- Joins two links of a drone's camera gimbal and carries a small motor's rotor. Datum: z = 0 on the bearing housing's face, z along the axis into the motor.
- Driven link: a 2.70 mm reamed hole from z = -2.5, coned at 45° out to 3.0 mm at z = -0.6.
- Two 3 × 6 × 2 bearings; inner rings fill z = -0.6 to 3.6.
- Rotor bonded on above them, bore 3.02 mm. A cap's ceiling is at z = 4.9, and at z = 7.2 over the axle with the cable.
- In one of the two, a camera cable in a sleeve of 1.85 mm outside diameter passes along the axis.
- Torque 3 mN m at most. Landing puts 3.4 N sideways, 18 mm from the link.
- No lubrication after assembly; outdoors.
- Two per product: 1,000,000 a year.

Everything here is round and concentric, so it is turned and drilled from bar. I choose 303 stainless because it cuts cleanly and does not rust in the bearings.

The body is 3 mm across for both bearings and the rotor, and ends at z = 4.7, which leaves the rotor 0.95 mm of bonded length below the end's chamfer and stays 0.2 mm under the lower cap.

The tail is 2.72 mm, 0.02 mm over the link's hole, and is pressed in about 1.75 mm deep. A 45° shoulder stops it in the hole's cone, so the press needs no depth gauge.

The bore is 1.9 mm, to take the 1.85 mm cable sleeve. That leaves a wall of 0.41 mm at the tail, the weakest section, with a modulus of 1.5 mm³. The landing load bends it with 3.4 × 18 = 61 N mm, or 41 MPa, so the bore can be as large as the cable wants.

The model, in CadQuery:

```python
"""Gimbal axle."""

import cadquery as cq

MF63 = (3, 6, 2, 7.2, 0.6)
AXLE_STEP = 0.3
AXLE_PRESS = 0.02
LINK_FACE = -0.9
LINK_GRIP = 1.6
AXLE_END = 4.7
AXLE_BORE = 1.9


def axle_profile(end, bore, bearing):
    """Half of a round piece's section, in (radius, z)."""
    r, start, face = bearing[0] / 2, LINK_FACE - LINK_GRIP, -bearing[4]
    tail = r - (AXLE_STEP - AXLE_PRESS) / 2
    return [
        (bore / 2, start),
        (tail - 0.15, start),
        (tail, start + 0.15),
        (tail, face - r + tail),
        (r, face),
        (r, end - 0.15),
        (r - 0.15, end),
        (bore / 2, end),
    ]


end = AXLE_END
bore = AXLE_BORE
bearing = MF63

axle = (
    cq.Workplane("XZ")
    .polyline(axle_profile(end, bore, bearing))
    .close()
    .revolve(360, (0, 0, 0), (0, 1, 0))
)

result = axle
```
